The output gear turns a micro servo's horn and its angle sensor. Datum: its lower face, z up; mid-travel.

- Driven at +x by 10 teeth, module 0.25, shift +0.45, tip 3.2 mm, 20° pressure angle, z = -0.35 to 2.65. Centres 5.7 mm, ratio 3.5:1, backlash 0.02 mm from your teeth.
- Sensor shaft from below: 1.5 mm round to z = 1.5, then to 2.9 with a flat facing +x, 0.45 mm from the axis. It takes side load and downward thrust; no play in rotation.
- Bush: bore 4.8 mm, z = 3.2 to 4.7, lower face takes upward pull. Above it, a 5 mm hole to z = 5.1.
- Horn: 20-tooth, 4.7 mm spline, hub 3 mm deep above z = 5.1; M2 screw, 3 mm of thread or more.
- Fixed stops: radius 3.2 to 4.9 mm, from z = 2.6 up. Their faces are parallel to the radii at ±75° from +x, and 0.7 mm from them on the side toward +x. Travel ends at ±105°.
- Loads: 0.147 N·m, and 14.7 N sideways at z = 8.2.
- 100,000 a year.

Teeth, stop and spline all carry the stall torque, so they are one piece: stainless steel 420, metal injection moulded, later hardened.

The wheel has 35 teeth, 2.4 mm wide, thinned by 0.02 mm. A lug 1.4 mm wide reaches 4.6 mm toward -x and rises to z = 3.1, 0.5 mm past the foot of the stops. With ±105° of travel, the teeth under it never reach the pinion.

A 6 mm collar, also up to 3.1, takes a pull against the bush with 0.1 mm play. The journal is ground to 4.77 mm for 0.03 mm running play.

A 1.5 mm round bore takes the shaft's side load. Above it, the D-bore's flat is relieved to two lands that crush 0.02 mm on the shaft, which removes play at a moderate press force.

The spline runs from z = 5.0 to 8.2, and the M2 thread is 4 mm deep.

The model, in CadQuery:

```python
"""Output gear."""

import math
import cadquery as cq

UPPER_SEAM = 15.1
TOWER_TOP = 25.7
SPLINE_TOP = 28.8
LEAD_IN, LEAD_ANGLE = 0.3, 30
LEAD_FLARE = LEAD_IN * math.tan(math.radians(LEAD_ANGLE))
FINE_LEAD_IN = 0.1

PRESSURE_ANGLE, TOOTH_ROOT_R = 20, 0.25  # the radius in modules
WHEEL_GAPS = 0.4, 0.55, 0.35  # from wheel 1 up; 0.25 of each is left when the gears float toward each other
WHEEL_WIDTHS = 0.8, 1, 1.3
MODULE, TEETH, SHIFT = 0.25, 35, -0.135
TIP_D, WIDTH, BACKLASH = 9.2, 2.4, 0.02
RUNNING_PLAY = 0.03  # on the diameter
GEAR_GAP = 0.2  # between a gear and the case
DECK_THICK = 0.9
DECK_TOP = UPPER_SEAM + DECK_THICK
OUTPUT_Z = DECK_TOP + GEAR_GAP + sum(WHEEL_WIDTHS) + sum(WHEEL_GAPS)
SPLINE_D, SPLINE_TEETH = 4.7, 20
SPLINE_ROOT_D, SPLINE_LAND = 4.2, 0.2
HORN_THREAD, HORN_PITCH, HORN_THREAD_DEPTH = 2, 0.4, 4
COLLAR_D, COLLAR_H = 6, 0.7
LUG_WIDTH, LUG_REACH = 1.4, 4.6
BUSH_BORE = 4.8
JOURNAL_D = BUSH_BORE - RUNNING_PLAY
SPLINE_FOOT = TOWER_TOP - 0.1
POT_SHAFT_D, POT_FLAT = 1.5, 0.45  # the flat's distance from the axis
PILOT_LENGTH, FLAT_LENGTH = 1.5, 1.4  # the round and the flatted part of the shaft in the output gear
KEY_PRESS = 0.02  # by which two lands in the output gear crush on the flat
KEY_RELIEF = (0.1, 0.9)  # depth and width of the groove between the lands


def polar(radius, angle):
    return radius * math.cos(angle), radius * math.sin(angle)


def all_around(tool, count):
    """Copies of a tool about the z axis, the first half a pitch from +x."""
    return (
        cq.Workplane("XY")
        .polarArray(0, 180 / count, 360, count)
        .eachpoint(lambda loc: tool.val().moved(loc))
    )


def key_bore(length):
    """The D-bore of the output gear. Its flat is relieved to two narrow lands, which take about 150 N to press on and leave no play."""
    r, flat = POT_SHAFT_D / 2, POT_FLAT - KEY_PRESS
    half_chord = math.sqrt(r**2 - flat**2)
    depth, width = KEY_RELIEF
    return (
        cq.Workplane("XY")
        .moveTo(flat, half_chord)
        .threePointArc((-r, 0), (flat, -half_chord))
        .lineTo(flat, -width / 2)
        .lineTo(flat + depth, -width / 2)
        .lineTo(flat + depth, width / 2)
        .lineTo(flat, width / 2)
        .close()
        .extrude(length)
    )


def tooth_gaps():
    """All involute gaps of a gear that has a tooth on +x."""
    alpha = math.radians(PRESSURE_ANGLE)
    pitch_r = MODULE * TEETH / 2
    base_r = pitch_r * math.cos(alpha)
    root_r = pitch_r - (1.25 - SHIFT) * MODULE
    outer_r = (TIP_D + MODULE / 5) / 2
    gap = MODULE * (math.pi / 2 - 2 * SHIFT * math.tan(alpha)) + BACKLASH

    def half_gap(r):
        roll = math.acos(min(base_r / r, 1))
        return gap / (2 * pitch_r) + (math.tan(roll) - roll) - (math.tan(alpha) - alpha)

    radii = [base_r + (outer_r - base_r) * k / 4 for k in range(5)]
    left = [polar(r, half_gap(r)) for r in radii]
    right = [polar(r, -half_gap(r)) for r in radii]
    one = (
        cq.Workplane("XY")
        .moveTo(*polar(root_r, half_gap(root_r)))
        .lineTo(*left[0])
        .spline(left[1:], includeCurrent=True)
        .threePointArc((outer_r, 0), right[-1])
        .spline(right[-2::-1], includeCurrent=True)
        .lineTo(*polar(root_r, -half_gap(root_r)))
        .threePointArc((root_r, 0), polar(root_r, half_gap(root_r)))
        .close()
        .extrude(WIDTH)
        .edges("|Z")
        .edges("<X")
        .fillet(TOOTH_ROOT_R * MODULE)
    )
    return all_around(one, TEETH)


def turned(points):
    return cq.Workplane("XZ").polyline(points).close().revolve(360, (0, 0, 0), (0, 1, 0))


face, collar = WIDTH, WIDTH + COLLAR_H
foot, top = SPLINE_FOOT - OUTPUT_Z, SPLINE_TOP - OUTPUT_Z
key_top = PILOT_LENGTH + FLAT_LENGTH
groove = math.pi * SPLINE_D / SPLINE_TEETH - SPLINE_LAND

gear = cq.Workplane("XY").circle(TIP_D / 2).extrude(face).cut(tooth_gaps())

# Stop lug, which rises from the teeth that never mesh
lug = (
    cq.Workplane("XY")
    .box(LUG_REACH, LUG_WIDTH, collar, centered=(False, True, False))
    .translate((-LUG_REACH, 0, 0))
)
gear = gear.union(lug)

# Thrust collar, ground journal with its lead-in, and spline
gear = gear.union(
    turned(
        [
            (0, face),
            (COLLAR_D / 2, face),
            (COLLAR_D / 2, collar),
            (JOURNAL_D / 2, collar),
            (JOURNAL_D / 2, foot - LEAD_IN),
            (SPLINE_D / 2, foot),
            (SPLINE_D / 2, top - LEAD_IN),
            (SPLINE_D / 2 - LEAD_IN, top),
            (0, top),
        ]
    )
)
spline_gap = (
    cq.Workplane("XY", origin=(0, 0, foot))
    .polyline(
        [
            (SPLINE_ROOT_D / 2, -SPLINE_LAND / 2),
            (SPLINE_D / 2, -groove / 2),
            (SPLINE_D / 2, groove / 2),
            (SPLINE_ROOT_D / 2, SPLINE_LAND / 2),
        ]
    )
    .close()
    .extrude(top - foot)
)
gear = gear.cut(all_around(spline_gap, SPLINE_TEETH))

# Thread for the horn screw
gear = (
    gear.faces(">Z")
    .workplane()
    .cskHole(HORN_THREAD, HORN_THREAD + 2 * FINE_LEAD_IN, 90, HORN_THREAD_DEPTH)
    .faces(">Z")
    .workplane()
    .hole(HORN_THREAD - HORN_PITCH, top - key_top)
)

# The round bore takes the side load from the sensor shaft, and the D-bore above it only turns the wiper
pilot = turned(
    [
        (0, 0),
        (POT_SHAFT_D / 2 + LEAD_FLARE, 0),
        (POT_SHAFT_D / 2, LEAD_IN),
        (POT_SHAFT_D / 2, PILOT_LENGTH),
        (0, PILOT_LENGTH),
    ]
)
gear = gear.cut(pilot).cut(key_bore(key_top))

result = gear
```
